This support holds one pole of a 1000 V knife switch, 9,000 a year, and keeps its copper, at 105 °C, 8 mm in air and 14 mm along surfaces from earthed M6 rods. From the seat's centre, two 50 mm wide strips start 20 mm out lengthwise, each with M6 screws at 35 and 65 mm, 15 mm to either side, driven from the front, and an 8 x 44 mm post end at 50 mm, 2.4 mm proud, that must line up with its partner; the rods cross at ±92.5 mm, 13 and 43 mm behind the seat, with neighbours clamped at ±30 mm on the front pair, a 15 mm shaft crosses 29 mm behind the centre, and the back plate at 72 mm. A jammed pole takes 250 N lengthwise, 285 mm in front of the seat; a short circuit pushes it sideways with 1.1 kN.

Hot copper and earthed rods call for a stiff insulator. Glass-filled polyester is a thermoset, and 9,000 a year pay for a compression mould with side slides.

With flat flanks, the path from strip edge to front rod would be 13 - 3.3 = 9.7 mm. Bosses 5 mm long, starting 3 mm behind the seat, make it 3 + 5 + 6.6 = 14.6 mm. They also meet the neighbours.

The stick's moment about the front rods is 250 N x 0.298 m = 75 N m. At 185 mm apart they take about 400 N each, about 1 MPa in 60 mm long holes.

Flange nuts slide into slots from the flanks. The slots stop them turning, so the screws need only a tool in front. Two keyways in line, 8.2 mm wide and 3 mm deep, align the posts.

The body is 26 mm deep and cored from behind, leaving 5 mm side walls, a 6 mm roof, halved under the keyways, and towers round the nuts. Only two legs reach back to the rear rods. An arch of 12.5 mm radius clears the shaft by 5 mm.

The model, in CadQuery:

```python
"""Pole base, front up, with z = 0 at the seat; sizes named _Z or _TOP count from the back plate, 72 mm below it."""

from math import radians, tan
import cadquery as cq

PITCH = 80  # pole to pole
SIDES = (-1, 1)
M6_CLEAR = 6.6
STRIP_W, BAR_T, STRIP_TOP = 50, 8, 80
POST_X = 50
SCREW_SQUARE = 30  # four M6 screws round each post
ROD_X = 92.5
UPPER_ROD_Z = 59
LOWER_ROD_Z = 29
BASE_L, BASE_H, BASE_TOP = 205, 26, STRIP_TOP - BAR_T
BASE_WALL, BASE_ROOF, POCKET_L, TOWER, DRAFT = 5, 6, 164, 20, 1
LEG_T, LEG_W, LEG_H = 12, 26, 26
KEYWAY_L, KEYWAY_W, KEYWAY_DEPTH = 50, BAR_T + 0.2, 3  # the tenons stand in these, which puts both posts in one plane
NUT_DEPTH, NUT_PLAY, TIP_ROOM = 8, 0.4, 7.5  # flange nuts slide in from the sides
BOSS_L, SPACER_W, SPACER_H, MOULD_R = 5, 18, 20, 2
SHAFT_Z = 43
ARCH_R = 12.5
HEXAGON = {6: (10, 4, 5.2), 12: (18, 7.5, 10.8), 16: (24, 10, 14.8)}  # across flats, head, nut
FLANGE_D, FLANGE_T, FLANGE_NUT_H = 14.2, 2, 6  # ISO 4161 M6, its conical flange drawn as a disc
NUT_SLOT_H = FLANGE_NUT_H + NUT_PLAY
SCREWS = [(s * POST_X + i * SCREW_SQUARE / 2, j * SCREW_SQUARE / 2) for s in SIDES for i in SIDES for j in SIDES]
ROD_HOLES = [(s * ROD_X, z - BASE_TOP) for s in SIDES for z in (UPPER_ROD_Z, LOWER_ROD_Z)]


def nut_slots():
    """T-slots from both sides of a base; each ends in a vee that centres its nut and keeps it from turning."""
    mouths = [cq.Location((x, y, 0), (0, 0, 0 if y > 0 else 180)) for x, y in SCREWS]
    flats, rim, reach = HEXAGON[6][0] + NUT_PLAY, FLANGE_D + NUT_PLAY, (STRIP_W - SCREW_SQUARE) / 2
    vee = flats / 2 * tan(radians(30))
    slot = (
        cq.Workplane("XY", origin=(0, 0, -NUT_DEPTH))
        .polyline([(-flats / 2, reach), (-flats / 2, -vee), (0, -2 * vee), (flats / 2, -vee), (flats / 2, reach)])
        .close()
        .extrude(-NUT_SLOT_H)
    )
    flange = (
        cq.Workplane("XY", origin=(0, 0, -NUT_DEPTH))
        .moveTo(-rim / 2, reach)
        .lineTo(-rim / 2, 0)
        .threePointArc((0, -rim / 2), (rim / 2, 0))
        .lineTo(rim / 2, reach)
        .close()
        .extrude(-FLANGE_T - NUT_PLAY)
    )
    shape = slot.union(flange).val()
    return cq.Workplane("XY").pushPoints(mouths).eachpoint(lambda loc: shape.moved(loc))


def core_pin(length):
    """The tapered pin that forms a clearance hole for M6, from z = 0 down."""
    return cq.Solid.makeCone(
        M6_CLEAR / 2, M6_CLEAR / 2 + length * tan(radians(DRAFT)), length, cq.Vector(0, 0, -length)
    )


def rounded_pair(x, length, width):
    """Two rounded rectangles, at -x and x."""
    return cq.Sketch().rarray(2 * x, 1, 2, 1).rect(length, width).reset().vertices().fillet(MOULD_R)


def keyways():
    return cq.Workplane("XY").placeSketch(rounded_pair(POST_X, KEYWAY_L, KEYWAY_W)).extrude(-KEYWAY_DEPTH)


slots, seats, screw_hole = nut_slots(), keyways(), core_pin(NUT_DEPTH)

inset = BASE_H * tan(radians(DRAFT))
base = (
    cq.Workplane("XZ")
    .polyline([(-BASE_L / 2, 0), (BASE_L / 2, 0), (BASE_L / 2 - inset, -BASE_H), (-BASE_L / 2 + inset, -BASE_H)])
    .close()
    .extrude(STRIP_W / 2, both=True)
)
arch = cq.Workplane("XZ").center(0, SHAFT_Z - BASE_TOP).circle(ARCH_R).extrude(STRIP_W, both=True)
base = base.cut(arch)

# cored from below, round the screw towers
pocket = (
    cq.Sketch()
    .rect(POCKET_L, STRIP_W - 2 * BASE_WALL)
    .push(SCREWS)
    .rect(TOWER, TOWER, mode="s")
    .reset()
    .vertices()
    .fillet(MOULD_R)
)
underside = cq.Workplane("XY", origin=(0, 0, -BASE_H))
base = base.cut(underside.placeSketch(pocket).extrude(BASE_H - BASE_ROOF, taper=DRAFT))

# legs for the lower rods
legs = (
    cq.Workplane(cq.Plane((0, 0, -BASE_H), (1, 0, 0), (0, 0, -1)))
    .placeSketch(rounded_pair(ROD_X, LEG_T, LEG_W))
    .extrude(LEG_H, taper=DRAFT)
)
base = base.union(legs)

for s in SIDES:
    spacers = (
        cq.Workplane(cq.Plane((0, s * STRIP_W / 2, UPPER_ROD_Z - BASE_TOP), (1, 0, 0), (0, s, 0)))
        .placeSketch(rounded_pair(ROD_X, SPACER_W, SPACER_H))
        .extrude(BOSS_L, taper=DRAFT)
    )
    base = base.union(spacers)

rod_holes = cq.Workplane("XZ").pushPoints(ROD_HOLES).circle(M6_CLEAR / 2).extrude(PITCH / 2, both=True)
screw_holes = cq.Workplane("XY").pushPoints(SCREWS).eachpoint(lambda loc: screw_hole.moved(loc))

# room for the screws' tips
tips = (
    cq.Workplane("XY", origin=(0, 0, -BASE_H))
    .pushPoints(SCREWS)
    .circle(TIP_ROOM / 2)
    .extrude(BASE_H - NUT_DEPTH - NUT_SLOT_H, taper=DRAFT)
)
base = base.cut(rod_holes).cut(screw_holes).cut(tips).cut(slots).cut(seats)

result = base
```
